- This is one of two upright walls of a stacker's support leg. It carries a rocking pair of load rollers.
- Datum: x from the fork heel toward the tips, z from the floor.
- The truck's bulkhead meets it at x = -270. A foot plate rests on it at z = 70, from x = -270 to -124.
- The rollers' 16 mm pivot pin crosses at x = 508, z = 40 and loads this wall with 4.25 kN upward.
- Three plates, 15.9 mm thick, join the walls: the upper one as far as x = 400, the lower one to x = 370, and a nose plate from x = 616 to 647 with its top at z = 70. From x = 400 to 616 the walls stand alone round the rollers.
- The roller unit reaches 47.5 mm from the leg's centreline, and the fork that lowers over the leg begins at 70.9 mm. The wall must fit between, with running clearance.
- Keep 15 mm off the floor and end before x = 700.
- Damp floors; 800 needed a year.

I check two places. Where the wall stands alone, it takes 4.25 kN × 108 mm = 459 N m at x = 400. A plate 12.7 mm thick and 52 mm high has a section modulus of 5,720 mm³, so it sees 80 MPa. At the foot plate's edge both walls and their plates work as a box of about 52,000 mm³, and 8.5 kN × 632 mm gives 103 MPa. S355 carries both easily.

The height runs from z = 18, which clears the floor, to the foot plate at 70. The thickness leaves about 10 mm beside the lowered fork.

It is laser-cut in one flat piece, 925 mm long. The 16 mm pivot hole leaves 14 mm of steel below it and 22 mm above. It is reamed through both walls after welding, because weld shrinkage would put separately finished holes out of line.

Ahead of the pivot the lower edge rises to z = 54 at the toe, with a 60 mm blend where it starts. With no bends, the same blank serves either wall of either leg.

CAD program (FreeCAD, mm):

```python
"""Leg side."""

import math
import FreeCAD as App
import Part
from FreeCAD import Vector

T_PLATE = 12.7
GROUND = 18
BODY_FRONT = -270
LEG_TOP = 70
LEG_TIP = 655
LEG_TAPER = 540
BOGIE_X = 508
BOGIE_PIN = 16
ROLLER_D = 80
FAR = Vector(0, 1, 0)


def outline(y, corners):
    """A closed face at y through corners (x, z) or (x, z, radius)."""
    spots, legs = [Vector(c[0], y, c[1]) for c in corners], []
    for k, (corner, spot) in enumerate(zip(corners, spots)):
        back = (spots[k - 1] - spot).normalize()
        on = (spots[(k + 1) % len(spots)] - spot).normalize()
        radius, half = corner[2] if len(corner) > 2 else 0, back.getAngle(on) / 2
        reach = radius / math.tan(half)
        middle = spot + (back + on).normalize() * (radius / math.sin(half) - radius) if radius else None
        legs.append((spot + back * reach, middle, spot + on * reach))
    edges = []
    for (start, middle, end), following in zip(legs, legs[1:] + legs[:1]):
        if middle is not None:
            edges.append(Part.Arc(start, middle, end).toShape())
        if (following[0] - end).Length > 1e-6:
            edges.append(Part.LineSegment(end, following[0]).toShape())
    return Part.Face(Part.Wire(edges))


side = outline(-T_PLATE / 2, [
    (BODY_FRONT, GROUND),
    (LEG_TAPER, GROUND, 60),
    (LEG_TIP, LEG_TOP - 16, 5),
    (LEG_TIP, LEG_TOP, 8),
    (BODY_FRONT, LEG_TOP),
]).extrude(FAR * T_PLATE)
side = side.cut(Part.makeCylinder(BOGIE_PIN / 2, T_PLATE, Vector(BOGIE_X, -T_PLATE / 2, ROLLER_D / 2), FAR))

result = side
Part.show(result)
```
